In a robot's forearm, a 36-tooth pinion of module 2 and 20° pressure angle drives a 65 mm tube at 92 mm centres through the gear wanted here, with up to 59 N m on the tube at about 1,930 rpm in either direction. Measured backward from the face of the tube's bearing, a sealed 6813, the pinion's teeth span 6 to 26 mm, a 6 × 14 mm key is centred at 15 mm and a circlip holds at 25 mm; the bearing lies 5 mm deep in its housing behind a snap ring that leaves 81 mm open. It runs in grease, must add little play, and is built 1,000 times a year.

At 92 mm centres a 36-tooth pinion of module 2 needs a mate with 56 teeth, 116 mm over the tips. Peak tooth force is 59 / 0.056 = 1,050 N. Over 18 mm of face and module 2 that is only 29 MPa before the form factor, so wear and play decide the material: 16MnCr5, hobbed, case hardened and ground on bore and flanks.

The teeth are 2 mm narrower than the pinion's, so small errors along the shaft don't cost contact. A 70 mm hub runs 7 mm on from the teeth, passes through the snap ring and rests on the bearing's inner ring. With the circlip behind, this fixes the gear lengthwise.

The keyway is broached right through. It is 2.8 mm deep and the hub's wall only 2.5 mm thick, so it opens there as a slot. Strength doesn't suffer, because the hub merely spaces; the key drives within the toothed part. A 71 mm hub would keep its wall closed, but with less than 0.1 mm left at the keyway's corners. The keyway's depth tolerance of 0.1 mm is enough to break through that, and case hardening makes so thin a strip brittle, so that it can flake off into the grease. At 70 mm the broach opens the slot cleanly, its edges are deburred before hardening, and the hub still rests on the inner ring.

The model, in FreeCAD:

```python
"""Roll gear. Its rear face, against the circlip, lies on z = 0; the hub points to +z and meets the bearing at z = 25."""

import math
import FreeCAD as App
import Part
from FreeCAD import Vector

UP = Vector(0, 0, 1)
PRESSURE_ANGLE = 20
BACKLASH = 0.05
KEY_WIDE, KEY_HUB = 6, 2.8
RING_ROOM = 5  # a seat is longer than its bearing by so much, for a snap ring

WRIST_MODULE, GEAR_WIDE, GEAR_HUB = 2, 18, 2
TEETH, SEAT, HUB = 56, 65, 70  # the keyway opens through the hub's wall
EDGE = 0.5


def evenly(count, first=0):
    return [first + 360 * k / count for k in range(count)]


def tip_diameter(module, teeth):
    return module * (teeth + 2)


def turned(tip, hub, bore, wide, long, edge):
    """A gear blank with its hub and bore, with every outside corner chamfered."""
    tip, hub, bore = tip / 2, hub / 2, bore / 2
    section = [
        (bore + edge, 0), (tip - edge, 0), (tip, edge), (tip, wide - edge), (tip - edge, wide),
        (hub, wide), (hub, long - edge), (hub - edge, long),
        (bore + edge, long), (bore, long - edge), (bore, edge)]
    points = [Vector(x, 0, z) for x, z in section]
    face = Part.Face(Part.makePolygon(points + points[:1]))
    return face.revolve(Vector(0, 0, 0), UP, 360)


def keyway(d, start, end):
    """Broached in a bore along z."""
    return Part.makeBox(d / 2 + KEY_HUB, KEY_WIDE, end - start, Vector(0, -KEY_WIDE / 2, start))


def flank(module, teeth, backlash):
    """One side of the tooth gap on +x, from root to past the tip, as the hob's rack generates it."""
    radius, angle, nose = module * teeth / 2, math.radians(PRESSURE_ANGLE), 0.38 * module
    half, deep = math.pi / 4 * module + backlash / 2, 1.25 * module - nose
    centre = half - deep * math.tan(angle) - nose / math.cos(angle)
    rack = [(centre + nose * math.cos(a), deep + nose * math.sin(a), a) for a in (math.pi / 2, math.radians(45), angle)]
    past_tip = math.sqrt((radius + 1.05 * module) ** 2 - (radius * math.cos(angle)) ** 2) - radius * math.sin(angle)
    rack += [(half - d * math.tan(angle), d, angle) for d in (-0.1 * module, -past_tip * math.sin(angle))]
    points = []
    for u, d, normal in rack:
        s = d / math.tan(normal)
        r, turn = math.hypot(s, radius - d), math.atan2(s, radius - d) - (s - u) / radius
        points.append((r * math.cos(turn), r * math.sin(turn)))
    return points


def hob(module, teeth, start, end, backlash=BACKLASH):
    """The gaps between involute teeth, with a gap on +x."""
    side = flank(module, teeth, backlash)
    one = [Vector(x, y, start) for x, y in side]
    other = [Vector(x, -y, start) for x, y in side]
    outside = Vector(one[-1].x + module, 0, start)
    wire = Part.Wire([
        Part.LineSegment(other[0], one[0]).toShape(),
        Part.Arc(*one[:3]).toShape(),
        Part.Arc(*one[2:]).toShape(),
        Part.LineSegment(one[-1], outside).toShape(),
        Part.LineSegment(outside, other[-1]).toShape(),
        Part.Arc(*other[:1:-1]).toShape(),
        Part.Arc(*other[2::-1]).toShape()])
    gap = Part.Face(wire).extrude(UP * (end - start))
    return [gap.rotated(Vector(0, 0, 0), UP, a) for a in evenly(teeth)]


long = GEAR_WIDE + GEAR_HUB + RING_ROOM
gear = turned(tip_diameter(WRIST_MODULE, TEETH), HUB, SEAT, GEAR_WIDE, long, EDGE)
gear = gear.cut(keyway(SEAT, 0, long))
gear = gear.cut(hob(WRIST_MODULE, TEETH, 0, GEAR_WIDE))

result = gear
Part.show(result)
```
